- Central body of a vacuum pump; 3,000 a year; oil at 70 °C. Datum: shaft axis at front face; x rearward, y across, z up, mm.
- Front: pumping stack on M6 at (±28,−52), (±16,46), Ø5 dowels (±34,−6). Its ducts: vacuum Ø20 at (26.5,18), ballast air Ø4 at (−33,13).
- Oil case on same face: mouth 90×152, R9, centred z 6.5, 2 mm O-ring; M5 screws from rear at (±53.5,−60), (±53.5,84). Exhaust baffle: M4 at (−14,74), (−2,74).
- Shaft Ø15, lip seal 24×7. Fan Ø96, x 47–66, blows down into the base. Coupling set screw at x 37.
- Rear, x 70: 1 mm fan guard, and on it the motor flange, M6 (±49,−71), (±49,73); Ø5 dowels (−43.5,89), (43.5,−57).
- Top, z 95: port spigots Ø28, x 24, y ±38, exhaust negative; M8 clamp between.
- Base, z −80: M6 at x 14/58, y ±40.
- −y side: ballast spindle M10×1, x 29, z 13. An M4 stop screw from the bay, at y −43.5, ends its 2 mm lift.

One body must hold vacuum, oil and cooling air apart. I gravity cast it in A356, because the thick duct block needs sound metal, then mill its joint faces.

- A bay open at the rear and bottom takes coupling and fan. Three 5 mm ribs on its wall pass oil heat to the air.
- The front wall is 21 mm thick. The seal pocket opens into the bay, so the seal changes from there.
- A Ø22 inlet riser, 85 mm deep, meets the Ø20 vacuum duct. Set at y 37, it leaves 2.75 mm to the case-screw hole.
- The exhaust riser is only 25 mm deep and opens into a cored mist room behind the baffle.
- The case groove is 1.5 mm deep, which squeezes the 2 mm O-ring by 25% while the faces meet metal to metal.
- The ballast spindle's bores step down from the side to a seat at y −37, all cut from one direction.

CAD program (CadQuery, mm):

```python
"""Housing."""

import math

import cadquery as cq

WIDTH = 120
TOP = 95
BOTTOM = -80
CORNERS = [(y, z) for y in (-53.5, 53.5) for z in (-60, 84)]
PITCH = {4: 0.7, 5: 0.8, 6: 1, 8: 1.25, 10: 1, 12: 1.75, 20: 1.5, 48: 2}
CLEAR = {4: 4.5, 5: 5.5, 6: 6.6, 8: 9}
M4_DEEP = 10
M6_DEEP = 14
M8_DEEP = 18
DOWEL_D = 5
DOWEL_HOLE = 9
LEAD_IN = 1
TANK_W, TANK_TOP, TANK_BOTTOM, TANK_R, TANK_WALL = 98, 86, -73, 12, 3.5
MOUTH_W, MOUTH_H, MOUTH_R, MOUTH_Z = TANK_W - 2 * TANK_WALL - 1, TANK_TOP - TANK_BOTTOM - 2 * TANK_WALL, TANK_R - 3, (TANK_TOP + TANK_BOTTOM) / 2
RING_SEAT = 1.5
CASE_RING_OUT, CASE_GROOVE_W = 2, 3  # O-ring 150 x 2 round the mouth, in the housing; the case closes on metal
HOUSING_L, HOUSING_STOCK, PORT_X, PORT_Y = 70, 1.5, 24, 38
FRONT_WALL, BLOCK_L, MIST_ROOM_L = 21, 42, 37
BAY = [(30, -90), (30, -50), (53, -50), (53, 64), (38, 64), (38, 88)]  # half of the coupling bay, which opens into the base
BAY_RIBS, BAY_RIB_W = [((y, -70), (y, -25)) for y in (-15, 0, 15)], 5  # give the oil's heat to the fan's air
BLOCK = [(57, 3), (19.5, 3), (12, 14), (12, 50), (-27, 50), (-27, -2), (-57, -2), (-57, 92), (57, 92)]  # holds the ducts
MIST_ROOM = [(-42, 56), (21, 56), (21, 79), (9, 79), (9, 68), (-20, 68), (-20, 79), (-42, 79)]
DUCT_D, DUCT_Y, INLET_FLOOR, EXHAUST_FLOOR, INLET_DUCT_L = 22, 37, 10, 70, 34  # the risers stand clear of the case screws
SOCKET_D, SOCKET_L, SOCKET_RING_D = 28, 6, 33.4  # port socket with O-ring 28 x 2
SHAFT_SEAL = (15, 24)
SEAL_X, PASSAGE_D, OIL_ROOM = 13, 20, (25, 10)  # the shaft seal is changed from the coupling bay
OIL_WAY, OIL_WAY_W, OIL_WAY_DEEP = [(0, -64), (0, 58)], 5, 2  # floods the seal and the first bush, and drains the mist room
INLET_GROOVE, BALLAST_RECESS = (22, 27.4), (9.4, 1.1)  # for O-rings 22 x 2 and 6 x 1.5
KNOB_X, BALLAST_LIFT, COLLAR_L = 29, 2, 2.5
SEAT_Y, SPINDLE_TAP_Y, SPINDLE_BORE_Y, SPINDLE_BORE, SPINDLE_THREAD = -37, -43.5, -53, 16, 10  # ballast valve, M10 x 1
STOP_D = 4
STOP_Y = SEAT_Y - COLLAR_L - BALLAST_LIFT - STOP_D / 2
AIR_HOLE, AIR_HOLE_D = (-39.5, 9.5), 3  # ballast air comes from the coupling bay
KEY_HOLE_D = 6  # to the coupling's set screw at x 37
BAFFLE_SCREWS = [(-14, 74), (-2, 74)]
BASE_SCREWS = [(x, y) for x in (14, 58) for y in (-40, 40)]
FLANGE_SCREWS, FLANGE_DOWELS = [(y, z) for y in (-49, 49) for z in (-71, 73)], [(-43.5, 89), (43.5, -57)]
MOUNT_SCREWS, DOWELS = [(-28, -52), (28, -52), (-16, 46), (16, 46)], [(-34, -6), (34, -6)]
INLET = (26.5, 18)
INLET_D = 20
BALLAST = (-33, 13)
BALLAST_D = 4
SHAFT_SHOULDER = 28
HUB_L = 18


def rear(x, z=0):
    """A face that looks toward the motor; its sketch axes are y and z."""
    return cq.Workplane("YZ", origin=(x, 0, z))


def bore(start, way, d, depth):
    return cq.Workplane(cq.Plane(origin=start, normal=way)).circle(d / 2).extrude(depth)


def holes(x, spots, d, depth):
    """Holes along the shaft, from x to x + depth."""
    return rear(x).pushPoints(spots).circle(d / 2).extrude(depth)


def tapped(start, way, d, depth):
    """A thread, with its core drilled two pitches further."""
    return bore(start, way, d, depth).union(bore(start, way, core_drill(d), depth + 2 * PITCH[d]))


def lead_in(start, way, d):
    """A 30 degree chamfer, over which a seal enters its bore."""
    wide = d / 2 + 2 * LEAD_IN * math.tan(math.radians(30))
    base = cq.Vector(*start) - cq.Vector(*way) * LEAD_IN
    return cq.Workplane(obj=cq.Solid.makeCone(wide, d / 2, 2 * LEAD_IN, base, cq.Vector(*way)))


def slot(x, ends, width):
    """An upright round-ended slot, drawn on the face at x."""
    (y, z0), (_, z1) = ends
    return rear(x).pushPoints([(y, (z0 + z1) / 2)]).slot2D(z1 - z0 + width, width, 90)


def core_drill(d):
    return round(d - PITCH[d] + 0.01, 1)


def outline(points, radius):
    wire = cq.Wire.makePolygon([cq.Vector(*p) for p in points], close=True)
    return cq.Sketch().face(wire).vertices().fillet(radius)


def tank_mouth(grow=0):
    return (
        rear(0, MOUTH_Z)
        .rect(MOUTH_W + 2 * grow, MOUTH_H + 2 * grow)
        .extrude(RING_SEAT)
        .edges("|X")
        .fillet(MOUTH_R + grow)
    )


def housing_body():
    """The outside of the casting, with stock on its four machined faces."""
    section = cq.Sketch().rect(WIDTH + 1, TOP - BOTTOM + 5).vertices().fillet(2.5)
    return (
        rear(-HOUSING_STOCK, (TOP + BOTTOM) / 2)
        .placeSketch(section)
        .extrude(HOUSING_L + 2 * HOUSING_STOCK, taper=1)
    )


def housing_bay():
    end = HOUSING_L + HOUSING_STOCK
    bay = (
        cq.Workplane(cq.Plane(origin=(end, 0, 0), xDir=(0, -1, 0), normal=(-1, 0, 0)))
        .placeSketch(outline(BAY + [(-y, z) for y, z in reversed(BAY)], 4))
        .extrude(end - FRONT_WALL, taper=2)
    )
    ducts = rear(FRONT_WALL).placeSketch(outline(BLOCK[::-1], 4)).extrude(BLOCK_L - FRONT_WALL, taper=2)
    bay = bay.cut(ducts)
    for ends in BAY_RIBS:
        bay = bay.cut(slot(FRONT_WALL, ends, BAY_RIB_W).extrude(BLOCK_L - FRONT_WALL, taper=2))
    return bay.edges("<X").fillet(2)


def mist_room():
    return (
        rear(-HOUSING_STOCK)
        .placeSketch(outline(MIST_ROOM, 4))
        .extrude(MIST_ROOM_L + HOUSING_STOCK, taper=2)
        .edges(">X")
        .fillet(2)
    )


down, inward = (0, 0, -1), (0, 1, 0)
machined = cq.Workplane(origin=(0, 0, BOTTOM)).box(HOUSING_L, 2 * WIDTH, TOP - BOTTOM, centered=(False, True, False))
housing = (
    housing_body()
    .cut(housing_bay())
    .cut(mist_room())
    .intersect(machined)
    .cut(holes(0, CORNERS, CLEAR[5], HOUSING_L))
)

# Motor side
housing = housing.cut(holes(HOUSING_L, FLANGE_DOWELS, DOWEL_D, -DOWEL_HOLE))
for spot in FLANGE_SCREWS:
    housing = housing.cut(tapped((HOUSING_L, *spot), (-1, 0, 0), 6, M6_DEEP))
housing = (
    housing
    .cut(holes(SEAL_X, [(0, 0)], SHAFT_SEAL[1], FRONT_WALL - SEAL_X))
    .cut(lead_in((FRONT_WALL, 0, 0), (-1, 0, 0), SHAFT_SEAL[1]))
    .cut(bore((SHAFT_SHOULDER + HUB_L / 2, WIDTH / 2, 0), (0, -1, 0), KEY_HOLE_D, 10))
)

# Seat of the stack and the case
housing = (
    housing
    .cut(holes(0, [(0, 0)], PASSAGE_D, SEAL_X))
    .cut(holes(0, [(0, 0)], *OIL_ROOM))
    .cut(holes(0, DOWELS, DOWEL_D, DOWEL_HOLE))
)
for spots, d, depth in ((MOUNT_SCREWS, 6, M6_DEEP), (BAFFLE_SCREWS, 4, M4_DEEP)):
    for spot in spots:
        housing = housing.cut(tapped((0, *spot), (1, 0, 0), d, depth))
case_groove = tank_mouth(CASE_RING_OUT + CASE_GROOVE_W / 2).cut(tank_mouth(CASE_RING_OUT - CASE_GROOVE_W / 2))
inlet_groove = holes(0, [INLET], INLET_GROOVE[1], RING_SEAT).cut(holes(0, [INLET], INLET_GROOVE[0], RING_SEAT))
housing = (
    housing
    .cut(slot(0, OIL_WAY, OIL_WAY_W).extrude(OIL_WAY_DEEP))
    .cut(case_groove)
    .cut(inlet_groove)
    .cut(holes(0, [BALLAST], *BALLAST_RECESS))
)

# Inlet and exhaust
housing = housing.cut(holes(0, [INLET], INLET_D, INLET_DUCT_L))
for way, floor in ((1, INLET_FLOOR), (-1, EXHAUST_FLOOR)):
    for y, d, depth in ((DUCT_Y, DUCT_D, TOP - floor), (PORT_Y, SOCKET_D, SOCKET_L), (PORT_Y, SOCKET_RING_D, RING_SEAT)):
        housing = housing.cut(bore((PORT_X, way * y, TOP), down, d, depth))
housing = housing.cut(tapped((PORT_X, 0, TOP), down, 8, M8_DEEP))

# Gas ballast valve
side = (KNOB_X, -WIDTH / 2 - 1, BALLAST[1])
for d, y in ((SPINDLE_BORE, SPINDLE_BORE_Y), (SPINDLE_THREAD, SPINDLE_TAP_Y), (core_drill(SPINDLE_THREAD), SEAT_Y), (BALLAST_D, BALLAST[0])):
    housing = housing.cut(bore(side, inward, d, y - side[1]))
housing = (
    housing
    .cut(lead_in((KNOB_X, -WIDTH / 2, BALLAST[1]), inward, SPINDLE_BORE))
    .cut(holes(0, [BALLAST], BALLAST_D, KNOB_X + 3))
    .cut(holes(BLOCK_L, [AIR_HOLE], AIR_HOLE_D, KNOB_X - BLOCK_L))
    .cut(holes(BLOCK_L, [(STOP_Y, BALLAST[1])], STOP_D, KNOB_X - BLOCK_L))
)
for x, y in BASE_SCREWS:
    housing = housing.cut(tapped((x, y, BOTTOM), (0, 0, 1), 6, M6_DEEP))

result = housing
```
